Please design the carrier for the worm gearmotor that tilts a robot's ball launcher.

Origin is the tilt axis, y to the rear, z up. Three spacers, 10 mm across and bored for M5 screws, stand over M5 threads in a frame plate at (0, -35), (-10, -92) and (60, -92). Your part rests on their free ends, and the motor sits on its far side.

The motor's axis must be at (24.6, -67.7). Its face has three M5 threads on a 25 mm radius, at 30, 150 and 270 degrees from the y axis. Its shaft, 16 mm across at the root, is 32 mm long from that face and points toward the spacers. The pinion, module 2 with 18 teeth, drives a 54-tooth wheel on the tilt axis; the teeth of both start 7 mm from the spacers' free ends. The first spacer passes through a curved slot in the wheel, and stops the tilt where it meets the slot's ends. The pinion's M5 set screw is centred 23.5 mm from the spacers' free ends, toward the frame plate, and must bear fully on the shaft.

The motor weighs 1.1 kg and stalls at 15 N m. Its gear mesh has to be adjustable at assembly. One a year.

The set screw fixes the thickness. It reaches 23.5 + 2.5 = 26 mm from the spacers' free ends, and the shaft is 32 mm long, so the plate can be 6 mm thick and no more. With anything thicker, part of the screw would hang off the shaft's end.

So it is 6 mm 6061 plate, laser-cut. Stall torque puts 15 / (3 x 0.025) = 200 N on each motor screw. The push on the pinion's teeth, 15 / (0.018 x cos 20°) = 887 N, adds 296 N to each, so a motor screw sees 500 N at most. Over 5 x 6 mm of hole wall that is 17 MPa. At either end of the tilt, the stalled motor presses the wheel on the first spacer with 15 x 54 / 18 / 0.035 = 1286 N. Even if this plate took all of that, the wall of the spacer's screw hole would see 43 MPa. Both are little for this plate.

All six screw holes are plain 5.5 mm holes. The motor's threads take three of the screws; the other three pass through the spacers. The motor's screws go in from the spacers' side, where the wheel's teeth cover one of them once the gears mesh, so they are tightened first, on the bench. The half millimetre of play round the other three, which are driven from the motor's side into the frame plate, then lets plate and motor shift together to set the gear mesh before those are tightened. A 20 mm hole clears the 16 mm shaft by 2 mm all round, more than the motor's play on its own screws.

The outline is a band drawn round the five outer screw holes, with 9 to 12 mm radius at each.

The model, in FreeCAD:

```python
"""Tilt motor plate.

Drawn with x to the rear and y up. The tilt axis lies at (430, 208), and the face on the spacers at z = 0.
"""

import FreeCAD as App
import Part
from FreeCAD import Vector
from math import acos, atan2, cos, degrees, dist, radians, sin


def polar(radius, angle, about=(0, 0)):
    return (about[0] + radius * cos(radians(angle)), about[1] + radius * sin(radians(angle)))


def heading(start, end):
    return degrees(atan2(end[1] - start[1], end[0] - start[0]))


PLATE = 6
CLEAR = {3: 3.4, 4: 4.5, 5: 5.5, 6: 6.6}
TILT_AXIS = (430, 208)
TILT_MODULE = 2
TILT_WHEEL = 54
TILT_PINION = 18
TILT_MOTOR = polar(TILT_MODULE * (TILT_WHEEL + TILT_PINION) / 2, 290, TILT_AXIS)
STOP_R = 35
STOP_ANGLE = 270
TILT_SPACERS = [polar(STOP_R, STOP_ANGLE, TILT_AXIS), (420, 116), (490, 116)]
WORM_SCREWS = [polar(25, angle, TILT_MOTOR) for angle in (30, 150, 270)]


def holes(d, centres):
    return [Part.makeCylinder(d / 2, PLATE, Vector(x, y, 0)) for x, y in centres]


def wraps(circles):
    """Centre, radius, first angle and angle of wrap for a band that runs anticlockwise round (centre, radius) circles."""
    leaves = [heading(a, b) - degrees(acos((r - s) / dist(a, b))) for (a, r), (b, s) in zip(circles, circles[1:] + circles[:1])]
    return [(centre, r, leaves[k - 1], (leaves[k] - leaves[k - 1]) % 360) for k, (centre, r) in enumerate(circles)]


def band_face(circles):
    """The face inside such a band."""
    arcs = wraps(circles)
    edges = []
    for (centre, r, start, turn), (next_centre, next_r, _, _) in zip(arcs, arcs[1:] + arcs[:1]):
        first, middle, last = [Vector(*polar(r, start + a, centre), 0) for a in (0, turn / 2, turn)]
        edges.append(Part.Arc(first, middle, last).toShape())
        edges.append(Part.LineSegment(last, Vector(*polar(next_r, start + turn, next_centre), 0)).toShape())
    return Part.Face(Part.Wire(edges))


plate = band_face([(TILT_SPACERS[1], 9), (WORM_SCREWS[2], 10), (TILT_SPACERS[2], 9), (WORM_SCREWS[0], 12), (TILT_SPACERS[0], 9)])
plate = plate.extrude(Vector(0, 0, PLATE))
plate = plate.cut(holes(20, [TILT_MOTOR]) + holes(CLEAR[5], TILT_SPACERS + WORM_SCREWS))

result = plate
Part.show(result)
```
